A 155 g battery pack lies flat in the base of a dog ball launcher and must stay there when the machine is carried, knocked or turned over. The part that holds it down spans the pack's 56 mm width; measured from the middle of that width, at the pack's top face, it lands on two posts 10 mm across, 34 mm to either side and 4 mm higher than the pack, each with a pilot for a 2.9 mm screw that has a 5.5 mm head. Between part and pack goes a foam pad of 50 x 16 mm, 6 mm thick when free, and 30,000 sets are built a year.

The clamp is a short beam over the pack, pressed down at both ends. The posts fix the gap at 4 mm, so the 6 mm foam is always squeezed by 2 mm. The screws tighten on the posts and can't crush the cells.

I mould it in ABS, as a bar 80 mm long and 20 mm wide with round ends. The underside is flat, which gives the foam a full face to stick to and the mould a plain parting line.

The top is hollowed 3 mm deep inside a rim about 2 mm thick. The bar is then 6 mm high for stiffness, but no wall is thicker than 3 mm, so it cools evenly. The screw heads sit inside the rim, on the 3 mm floor, over 3.3 mm holes 68 mm apart. The sides have 1 deg of draft.

The bar is the same both ways round, so either end can go on either post. It can still be fitted upside down, though: the foam also fits into the hollow, where it has 7 mm of room for its 6 mm and leaves the pack loose. The assembly instructions must show the foam on the flat side and the hollow facing up.

The model, in CadQuery:

```python
"""Battery clamp. The origin is the middle of the underside, 4 mm above the pack's top face; x runs across the pack's width."""

import cadquery as cq

WALL = 3  # mouldings
DRAFT = 1
CLEAR = 3.3
CLAMP_SPAN = 68
CLAMP_W = 20

clamp = (
    cq.Workplane("XY")
    .slot2D(CLAMP_SPAN - 8 + CLAMP_W, CLAMP_W)
    .extrude(WALL + 3, taper=DRAFT)
    .copyWorkplane(cq.Workplane("XY", origin=(0, 0, WALL + 3)))
    .slot2D(CLAMP_SPAN - 8 + CLAMP_W - 4, CLAMP_W - 4)
    .cutBlind(-3, taper=DRAFT)
    .rarray(CLAMP_SPAN, 1, 2, 1)
    .hole(CLEAR)
)

result = clamp
```
